The rear axle of a tow tractor has two dampers. Each one's upper eye sits in a fork whose outer side is a frame rail; this part is the inner side.

From the axis of the eye's M12 bolt:

- The underside of the steel deck, from which the part hangs, is 72 mm above.
- The eye is 40 mm long. A 2 mm shim goes in beside it, so the part stands 42 mm from the rail.
- At deck height a spring's seat begins 30 mm ahead, and ballast 55 mm behind.
- When the tractor is jacked up, axle and springs pull on the damper with 1.5 kN. With a jolt it is 3 kN, half of it on this part.
- Road spray.
- 400 a year.

Held by the rail alone, the bolt would be a cantilever and would work loose. With a second side it is in double shear, and each side takes 1.5 kN.

That is little for a plate. Beside the bolt's 12.3 mm hole an eye of 34 mm across and 10 mm thick keeps 217 mm², so it sees 7 MPa. The 10 mm are there for stiffness when the nut draws the fork together, and for a sound weld.

From the eye the outline widens to 44 mm at the deck, which gives a longer seam and still clears the spring's seat by 8 mm. The part is laser-cut from S235 and has no bends. It is welded to the deck with the bolt through both sides, so that the holes line up.

The part in CadQuery (millimetres):

```python
"""Damper hanger. With the rear rail, it forks a rear damper's upper eye."""

import math
import cadquery as cq

PLATE_T = 10
DECK_Z = 437
RAIL_X = 362
REAR_DAMPER = (RAIL_X - 20, 1115, 365)
DAMPER_HOLE = 12.3

reach = DECK_Z - REAR_DAMPER[2]

# The sides run from the top corners, tangent to the round eye
angle = math.atan2(reach, 22) - math.acos(17 / math.hypot(22, reach))
y, z = 17 * math.cos(angle), 17 * math.sin(angle)

cheek = (
    cq.Workplane("YZ")
    .moveTo(22, reach)
    .lineTo(-22, reach)
    .lineTo(-y, z)
    .threePointArc((0, -17), (y, z))
    .close()
    .moveTo(0, 0)
    .circle(DAMPER_HOLE / 2)
    .extrude(PLATE_T / 2, both=True)
)

result = cheek
```
